The removable 12 mm steel top of a welding table rests near its corners on small supports inside the frame. Each support joins the vertical inner face of a 45 mm square steel tube with a 3 mm wall, and its upper face lies 12 mm below the tube's top, so that the plate sits flush; the plate's edge stops 2 to 4 mm short of the tube. In the worst case one support takes the table's whole 2,000 N at its free end, indoors among weld spatter, and with six to a table the shop needs 720 a year.

This is a short bracket that only has to be stiff and cheap to weld, so it is a piece of 40 x 12 mm flat bar in S235, sawn 30 mm long. The length leaves the plate 26 to 28 mm to rest on. With 2,000 N at the tip, the root sees 2,000 x 30 / (40 x 12² / 6) = 63 MPa, far below the steel's 235. At 12 mm thick, its underside lies 24 mm below the tube's top, so its welds run on the tube's flat face and stay clear of its rounded corners. It has no holes and no bends, only one saw cut and one bevel. A square edge would leave no room for the weld along the top, which takes the pull: where the plate stops 2 mm from the tube, a 3 mm fillet would lift it by 1 mm. So the upper edge at the tube has a 4 mm bevel at 45°, which the weld fills and which is then ground flush; even if only half that depth fuses, the weld sees about 2,000 x 30 / 10 / (40 x 2) = 75 MPa.

The part in build123d (millimetres):

```python
"""Ledge. Carries a corner of the top on the frame.

x runs inward from the tube's inner face; z = 0 is the ledge's upper face, 12 below the tube's top.
"""

from types import SimpleNamespace as Sizes
from build123d import *

TABLE = Sizes(half=617, front=-537, rear=517, high=660, skirt=135, tube=(45, 3), top=12, rib=(12, 50), ribs_x=(-300, 0, 300), ribs_y=(-200, 200), screws_y=(-400, 0, 400),
              grid=(12, 10), pitch=100, hole=28, relief=34, gap=2, ledge=(40, 30), ledges=(500, 400), countersink=13.6, panel=1.5, cheek=40, corner_screw=(605, 146), pad=20,
              earth=(330, 400), work=(330, 320), castors=(550, -455, 433))
TABLE.inside = (TABLE.half - TABLE.tube[0], TABLE.front + TABLE.tube[0], TABLE.rear - TABLE.tube[0])


class R(float):
    """Marks a corner of an outline as rounded; a plain number chamfers it."""


def outline(points, plane=Plane.XY):
    with BuildSketch(plane) as sketch:
        area = sum(a[0] * b[1] - a[1] * b[0] for a, b in zip(points, [*points[1:], points[0]]))
        Polygon(*[p[:2] for p in points][:: 1 if area > 0 else -1], align=None)
        for x, y, size in (p for p in points if len(p) == 3):
            corner = sketch.vertices().sort_by_distance((x, y, 0))[0]
            (fillet if isinstance(size, R) else chamfer)(corner, float(size))
    return sketch.sketch


def block(xs, ys, zs, r=0, mode=Mode.ADD, plane=Plane.XY):
    corners = [(xs[0], ys[0]), (xs[1], ys[0]), (xs[1], ys[1]), (xs[0], ys[1])]
    extrude(outline([(*p, R(r)) if r else p for p in corners], plane.offset(zs[0])), zs[1] - zs[0], dir=plane.z_dir, mode=mode)


def span(size, middle=0):
    return middle - size / 2, middle + size / 2


BEVEL = 4  # on the upper edge at the tube; the weld fills it and is ground flush, so that the top lies flat

wide, long = TABLE.ledge
with BuildPart() as part:
    block((0, long), span(wide), (-TABLE.rib[0], 0))
    chamfer(part.edges().group_by(Axis.Z)[-1].sort_by(Axis.X)[0], BEVEL)

result = part.part
```
